- Root of a drone's front arm; it lets the carbon tube be clamped and taken out again.
- Datum: inner end of the frame's socket; x outward along the arm.
- Socket: bore 46.1 mm, 74 mm long. Two upright 6 mm dowels at x = 5 reach in from top and bottom to 20 mm from the axis; they stop the arm and carry its twist.
- A clamp bar 8 mm wide, across the arm at x = 37, presses down with 4 kN, 21 mm above the axis.
- Arm tube: carbon, 40 mm outside, 36 mm inside, starting at x = 10. A 4.05 mm hole in its side, 12 mm from the end, sets its angle.
- A plug and leads need a 30 mm way through.
- Rotor: 221 N upward at x = 630.
- Outdoors, wet; 8,000 a year.

Carbon tube dislikes point loads, and here a bar presses with 4 kN and dowels stop the arm. An aluminium sleeve bonded over the tube takes both. It is turned from 6061-T6 tube, 46 mm outside, then milled for the flat and the notches, and anodised.

The tube stops on a shoulder at x = 10, whose 36 mm bore lets the plug through. Beyond it the 40.2 mm bore leaves 0.1 mm for adhesive over 88 mm. A reamed 4 mm hole takes a dowel into the tube's side hole, and the socket later shuts that dowel in.

At the socket's mouth the moment is 221 x 556 = 123 N m. Even without the tube's help the sleeve sees only 123,000 / 3,980 = 31 MPa.

Notches 6.1 mm wide slide over the upright dowels. The flat under the bar is 18.8 mm long, so 4 kN gives 27 MPa. Only 0.9 mm of metal remains there, and it relies on the bonded tube behind it.

The model, in build123d:

```python
"""Front sleeve."""

import math
from build123d import *

ARM_D = 40
ARM_WALL = 2
ARM_SHORT = 10
SLEEVE_D = 46
SLEEVE_BORE = 40.2
FRONT_SLEEVE = 98
ROOT_PIN_AT = 5
ROOT_PIN = (6, 10)
ARM_PIN = (4, 8)
SLEEVE_PIN_AT = 22
KEY_AT = 37
KEY_W = 8
KEY_FLAT = 21
CUT = Mode.SUBTRACT


def oblong(w, h, r=0, x=0, y=0):
    return [(x - w / 2, y - h / 2, r), (x + w / 2, y - h / 2, r), (x + w / 2, y + h / 2, r), (x - w / 2, y + h / 2, r)]


def outline(corners, at=Plane.XY, inset=0):
    """A sketch of lines and corner arcs, moved inward by inset."""
    points, path = [Vector(c[0], c[1]) for c in corners], []
    for k, corner in enumerate(corners):
        a, b = (points[k] - points[k - 1]).normalized(), (points[(k + 1) % len(points)] - points[k]).normalized()
        turn = math.atan2(a.cross(b).Z, a.dot(b))
        tip = points[k] + Vector(-a.Y - b.Y, a.X + b.X) * (inset / (1 + a.dot(b)))
        if len(corner) > 2 and corner[2]:
            r = max(corner[2] - inset * math.copysign(1, turn), 0.4)
            run = r * math.tan(abs(turn) / 2)
            path.append([tip - a * run, tip + (b - a).normalized() * (r / math.cos(turn / 2) - r), tip + b * run])
        else:
            path.append([tip])
    edges = []
    for here, following in zip(path, path[1:] + path[:1]):
        edges += [Edge.make_three_point_arc(*here)] if len(here) > 1 else []
        edges.append(Edge.make_line(here[-1], following[0]))
    return at * Face(Wire(edges))


def rods(spots, d, z0, z1, at=Plane.XY):
    return [Solid.make_cylinder(d / 2, abs(z1 - z0), Plane(at.from_local_coords((x, y, min(z0, z1))), z_dir=at.z_dir)) for x, y in spots]


def holes(spots, d, z0, z1, at=Plane.XY):
    add(rods(spots, d, z0, z1, at), mode=CUT)


def slab(corners, z0, z1, at=Plane.XY, inset=0):
    return Solid.extrude(outline(corners, at.offset(z0), inset), at.z_dir * (z1 - z0))


def ring(outside, bore, z0, z1, at=Plane.XY):
    with BuildPart() as part:
        with BuildSketch(at.offset(z0)):
            Circle(outside / 2)
            Circle(bore / 2, mode=CUT)
        extrude(amount=z1 - z0)
    return part.part


CENTRE = [(0, 0)]
ALONG_X = Plane.YZ  # sketch (y, z), offset x
REARWARD = Plane.XZ  # sketch (x, z), offset -y
length = FRONT_SLEEVE

with BuildPart() as sleeve:
    add(ring(SLEEVE_D, ARM_D - 2 * ARM_WALL, 0, length, ALONG_X))
    holes(CENTRE, SLEEVE_BORE, ARM_SHORT, length, ALONG_X)  # the tube stops on the shoulder
    holes([(SLEEVE_PIN_AT, 0)], ARM_PIN[0], 0, SLEEVE_D, REARWARD)  # reamed P7
    add(slab(oblong(ROOT_PIN[0] + 0.1, 2 * SLEEVE_D), 0, ROOT_PIN_AT + ROOT_PIN[0] / 2, ALONG_X), mode=CUT)
    add(slab(oblong(KEY_W + 0.2, SLEEVE_D, 0, KEY_AT), KEY_FLAT, SLEEVE_D), mode=CUT)

result = sleeve.part
```
